- A motor shaft of soft steel needs a running track for its lip seal. The same part must hold the front bearing's inner ring against a shoulder.
- Datum: front face of the inner ring; forwards is positive.
- Shaft seat: 23.03 ± 0.005 mm, reaching 12 mm forwards.
- Inner ring: 25 bore, 33.6 outside.
- Seal: for a 32 mm shaft, from 0.3 to 6.3 mm; its lip runs at about 4.5 mm and is slid on from the front.
- The seal's housing has a 33.5 mm hole in front of the seal.
- Load: 147 N axial from shaft to inner ring; 4,500 rpm.
- Reducer grease on the front side.
- Quantity: 5,000 a year.

The lip runs at π × 0.032 × 75 = 7.5 m/s, so the track must be hard and smooth. A plain ring is turned from C45, hardened to at least 55 HRC, the usual rule for lips above 4 m/s, and ground on the track, in the bore and on the face that meets the bearing.

It is 9.3 mm long, which, less the front lead-in, carries the track 0.3 mm past the seal. At 32 mm outside, less its chamfer, it covers 3 of the 4.3 mm of the inner ring's face.

The press fit alone holds it. With a bore of 23 JS6 the least interference is about 0.018 mm. That gives some 40 MPa, a little less under the lead-in, and, at a friction value of 0.1, about 2.3 kN against the 147 N load. Both edges of the bore have 0.5 mm chamfers, which start the ring on the shaft, and so has the rear outer edge. For the seal's lip such a chamfer is too small at the front: it leaves a nose of 31 mm, where a lip for a 32 mm shaft needs about 29 mm, and the lip may be cut as it slides on. The front outer edge therefore has a lead-in 1.5 mm deep at 30° to the axis, so 2.6 mm long, with its corner to the track rounded to 0.5 mm. The track still ends 0.3 mm past the seal and 2.1 mm past the lip.

The part in FreeCAD (millimetres):

```python
"""Shaft collar. The lip seal's track; it holds the front bearing against the shaft's shoulder.

Z = 0 is the collar's front end, and Z points to the rear: the inner ring's face, the brief's datum, lies at Z = 9.3.
The two sizes that end in _AT are distances behind the mounting face of the motor's flange.
"""

import FreeCAD as App
import Part
from FreeCAD import Vector

LEAD_IN = 0.5
LIP_LEAD, LIP_LEAD_L, LIP_LEAD_R = 1.5, 2.6, 0.5  # the way in for the seal's lip, at 30 degrees to the axis: depth, length, and radius of its corner to the track
COLLAR_D, COLLAR_AT = 32, -5.3
FRONT_BEARING_AT = 4
COLLAR_SEAT_D = 23


def half_section(points):
    """Points (radius, z) of a section that is revolved about Z."""
    corners = [Vector(r, 0, z) for r, z in points]
    return Part.Face(Part.makePolygon(corners + corners[:1]))


def sleeve_section(inside, outside, length, edge=0.3):
    """A ring with three edges chamfered; the front outer one has the lead-in for the seal's lip."""
    a, b = inside / 2, outside / 2
    return half_section([(a + edge, 0), (b - LIP_LEAD, 0), (b, LIP_LEAD_L), (b, length - edge), (b - edge, length), (a + edge, length), (a, length - edge), (a, edge)])


COLLAR_L = FRONT_BEARING_AT - COLLAR_AT

collar = sleeve_section(COLLAR_SEAT_D, COLLAR_D, COLLAR_L, LEAD_IN).revolve(Vector(0, 0, 0), Vector(0, 0, 1), 360)
lip_corner = [e for e in collar.Edges if isinstance(e.Curve, Part.Circle) and abs(e.CenterOfMass.z - LIP_LEAD_L) < 0.01]
collar = collar.makeFillet(LIP_LEAD_R, lip_corner)

result = collar
Part.show(result)
```
